Two of these swing towards each other in an air gripper and hold moulded sprues of 3 to 12 mm, or a soft 3 mm cord laid across them; 10,000 a year. From the pivot's axis, the gripping faces meet on a plane 6.5 mm inward. The pivot is a 6.96 mm sleeve between plates 16 mm apart, which end 6.5 mm ahead of its axis, and the two pivots are 13 mm apart. A 2.96 mm pin, 15.5 mm behind the pivot and 10.8 mm outward, drives the jaw through links on both sides. On one jaw they are 6.16 mm apart inside; on the other they are 8.72 mm apart, with a 1.2 mm spacer between each link and the tail. The swing is 20.5°. Grip acts 30 mm ahead of the pivot and reaches 240 N when one jaw meets the sprue alone; a knock can add 100 N sideways at 35 mm. Reach is limited to 42 mm. One shape must serve both sides.

Blade, teeth, hub and thin tail in one piece, 10,000 times a year, suit metal injection moulding. The mould parts on the middle plane with 0.6° of draft, and a slide forms the teeth and cord groove. The part is symmetrical about that plane, so turned over it fits the other side.

The blade is 19 mm wide and 4 mm thick, including 0.45 mm teeth at 1.3 mm pitch. The cord groove is 1.3 mm deep in each jaw, so a 3 mm cord is nipped in 2.6 mm. A 6 mm wide rib stiffens the back and runs on round the pivot as the tail. Just ahead of the hub it is about 7.7 mm deep: 240 N gives 92 MPa, and the knock about 60 MPa. At the cord groove 240 N gives about 100 MPa.

The hub is 15.8 mm long, to steady the jaw between the plates, and flares into the web with a 2 mm radius. After hardening, only the 7 mm and 3 mm bores are ground. Nickel plating protects the 42CrMo4.

The part in build123d (millimetres):

```python
"""Jaw. stock: what the two bores keep a side, to be ground after hardening."""

from math import acos, atan2, degrees, hypot
from build123d import *

HEIGHT = 20
BREAK = 0.3
PLATE_T = 2
PIVOT_Y = 6.5
GAP = HEIGHT - 2 * PLATE_T
BLADE_TIP, BLADE_HEEL, BLADE_W, BLADE_T, TIP_CORNER, HEEL_CORNER = 37, 10.2, 19, 4, 2, 1
TOOTH_PITCH, TOOTH_BASE, TOOTH_H, TOOTH_ROWS = 1.3, 1.2, 0.45, 14
TOOTH_FIELDS = ((-27.6, 14), (-12.9, 4))  # middle and columns, each side of the cord groove
CORD_X, CORD_R, CORD_DEPTH = -17, 1.7, 1.3
RIB_H, RIB_KNEE, RIB_BLEND, RIB_NOSE, WEB_T, WEB_R = 2, 16.5, 12, 0.6, 6, 4.6
HUB_D, HUB_L, HUB_BLEND = 10, GAP - 0.2, 2
TAIL, TAIL_R = (15.5, 10.8), 3.25
JAW_EDGE = 0.4
DRAFT = 0.6
TOOTH_ROOT = -PIVOT_Y + TOOTH_H
HUB_BORE = 7
PIN_HOLE = 3


def web_outline():
    """The rib on the blade's back, which runs on round the pivot as the tail."""
    rib = -PIVOT_Y + BLADE_T + RIB_H
    knee, heel = Vector(-RIB_KNEE, rib), Vector(-BLADE_HEEL - 1, TOOTH_ROOT + 0.1)
    way, spread = degrees(atan2(TAIL[1], TAIL[0])), degrees(acos((WEB_R - TAIL_R) / hypot(*TAIL)))
    on_hub = lambda angle: Vector(WEB_R, 0).rotate(Axis.Z, angle)
    on_tail = lambda angle: Vector(*TAIL) + Vector(TAIL_R, 0).rotate(Axis.Z, angle)
    with BuildSketch() as sketch:
        with BuildLine():
            Polyline(on_tail(way + spread), on_hub(way + spread), knee, (-BLADE_TIP, rib), (-BLADE_TIP, TOOTH_ROOT + 1), heel, on_hub(way - spread), on_tail(way - spread))
            ThreePointArc(on_tail(way - spread), on_tail(way), on_tail(way + spread))
        make_face()
        fillet(sketch.vertices().sort_by_distance(knee)[0], RIB_BLEND)
        fillet(sketch.vertices().sort_by_distance((-BLADE_TIP, rib, 0))[0], RIB_NOSE)
    return sketch.sketch


def hub_blend():
    """The hub flares into both flats of the web."""
    wall, flat = HUB_D / 2 - JAW_EDGE / 2, WEB_T / 2 - JAW_EDGE / 2
    with BuildPart() as blend:
        with BuildSketch(Plane.XZ):
            Rectangle(wall + HUB_BLEND, 2 * (flat + HUB_BLEND), align=(Align.MIN, Align.CENTER))
            with Locations(*[(wall + HUB_BLEND, up * (flat + HUB_BLEND)) for up in (-1, 1)]):
                Circle(HUB_BLEND, mode=Mode.SUBTRACT)
        revolve(axis=Axis.Z)
        extrude(offset(web_outline(), -JAW_EDGE, mode=Mode.PRIVATE), HUB_L / 2, both=True, taper=DRAFT, mode=Mode.INTERSECT)
    return blend.part


def tooth_places():
    """x and z of the teeth; the blade's rounded corners have none."""
    places = [(middle + (k - (columns - 1) / 2) * TOOTH_PITCH, (row - (TOOTH_ROWS - 1) / 2) * TOOTH_PITCH)
              for middle, columns in TOOTH_FIELDS for k in range(columns) for row in range(TOOTH_ROWS)]
    return [(x, z) for x, z in places if abs(z) < BLADE_W / 2 - TOOTH_PITCH or TOOTH_PITCH - BLADE_TIP < x < -BLADE_HEEL - TOOTH_PITCH]


stock = 0.0

with BuildPart() as web:
    extrude(web_outline(), WEB_T / 2, both=True, taper=DRAFT)
    fillet(web.edges().group_by(Axis.Z)[0] + web.edges().group_by(Axis.Z)[-1], JAW_EDGE)
with BuildPart() as blade:
    with BuildSketch():
        with Locations((-BLADE_TIP, BLADE_T - PIVOT_Y)):
            Rectangle(BLADE_TIP - BLADE_HEEL, BLADE_T, align=(Align.MIN, Align.MAX))
    extrude(amount=BLADE_W / 2, both=True, taper=DRAFT)
    for end, radius in ((0, TIP_CORNER), (-1, HEEL_CORNER)):
        corners = blade.edges().filter_by(Axis.Y).filter_by(lambda edge: abs(edge.center().Z) > WEB_T)
        fillet(corners.group_by(Axis.X)[end], radius)
    split(bisect_by=Plane.XZ.offset(-TOOTH_ROOT), keep=Keep.BOTTOM)
    back = blade.faces().sort_by(Axis.Y)[-2:]
    fillet([edge for face in back for edge in face.edges() if abs(edge.center().Z) > JAW_EDGE], JAW_EDGE)
with BuildPart() as tooth:
    with BuildSketch():
        Rectangle(TOOTH_BASE, TOOTH_BASE)
    extrude(amount=TOOTH_H, taper=45)
with BuildPart() as hub:
    with BuildSketch():
        Circle(HUB_D / 2)
    extrude(amount=HUB_L / 2, both=True, taper=DRAFT)
    fillet(hub.edges().group_by(Axis.Z)[0] + hub.edges().group_by(Axis.Z)[-1], JAW_EDGE)
with BuildPart() as jaw:
    add([hub.part, web.part, hub_blend(), blade.part])
    with Locations((CORD_X, CORD_DEPTH - CORD_R - PIVOT_Y)):
        Hole(CORD_R)
    for (x, y), d, length in (((0, 0), HUB_BORE, HUB_L), (TAIL, PIN_HOLE, WEB_T)):
        with Locations(*[Plane((x, y, up * length / 2), z_dir=(0, 0, up)) for up in (-1, 1)]):
            CounterSinkHole(d / 2 - stock, d / 2 + BREAK, length, 90)
    with Locations(Plane.XZ.offset(-TOOTH_ROOT)):
        with Locations(*tooth_places()):
            add(tooth.part)

result = jaw.part
```
